Two of these hold a metal shelf with its underside 30 mm above a circuit board, 4,000 a year. From above, an M4 screw comes through the shelf and reaches 5.5 mm in; a 0.8 mm washer lies between part and shelf. From below, an M4 stud comes through the board and reaches 5.7 mm in. The nearer one stands 7.5 mm from the board's edge, where a card guide reaches 2.5 mm in. A hand on the card's top can load it with 250 N, and one of the two also carries the shelf's earth connection. The shelf is aluminium, anodised.

The length is the 30 mm gap less the washer: 29.2 mm. Turned from 8 mm hexagon bar, the part can be held with a spanner while either end is tightened. Its corners reach 4.6 mm from the axis and stay 0.4 mm clear of the guide however it is turned; a 10 mm hexagon would foul it.

Free-cutting steel taps cleanly, and zinc plating leaves the ends conducting for the earth. The shelf's anodising does not conduct: at the earthing post its underside must be bared over a 10 mm circle round the hole, where the 9 mm washer bears, before the shelf is fitted. At the threads about 43 mm² remains, so 250 N gives only 6 MPa.

Both ends are tapped M4, 10 mm deep. The drill goes 2.1 mm further for the tap, plus 0.6 mm of point, which leaves 3.8 mm solid in the middle. Threads of 12 mm would make the two holes meet. The ends are chamfered at 30 degrees.

The model, in FreeCAD:

```python
"""Shelf post."""

from math import cos, pi, radians, sin, tan

import FreeCAD as App
import Part
from FreeCAD import Vector

PITCH = {2.5: 0.45, 3: 0.5, 4: 0.7, 5: 0.8}
WASHER = {3: (3.2, 7, 0.5), 4: (4.3, 9, 0.8), 5: (5.3, 10, 1)}  # ISO 7089
BRIDGE_H = 30
POST_AF = 8
SHELF_THREAD = 10
SHELF_POST = BRIDGE_H - WASHER[4][2]
DRILL_PAST, MOUTH = 3, 0.3  # pitches drilled past a thread; chamfer of its mouth
length = SHELF_POST
af = POST_AF
d = 4
thread = SHELF_THREAD
past = DRILL_PAST

core, drilled = (d - PITCH[d]) / 2, thread + past * PITCH[d]
bore = [(d / 2 + MOUTH, 0), (d / 2, MOUTH), (d / 2, thread), (core, thread), (core, drilled), (0, drilled + core * tan(radians(20)))]
corner = af / 2 * tan(radians(30))

profile = bore[::-1] + [(af / 2, 0), (af, corner), (af, length - corner), (af / 2, length)] + [(r, length - z) for r, z in bore]
points = [Vector(r, 0, z) for r, z in profile]
turned = Part.Face(Part.makePolygon(points + points[:1])).revolve(Vector(0, 0, 0), Vector(0, 0, 1), 360)

radius = af / 2 / cos(radians(30))
points = [Vector(radius * cos(i * pi / 3), radius * sin(i * pi / 3), 0) for i in range(6)]
hexagon = Part.Face(Part.makePolygon(points + points[:1])).extrude(Vector(0, 0, length))

result = turned.common(hexagon)
Part.show(result)
```
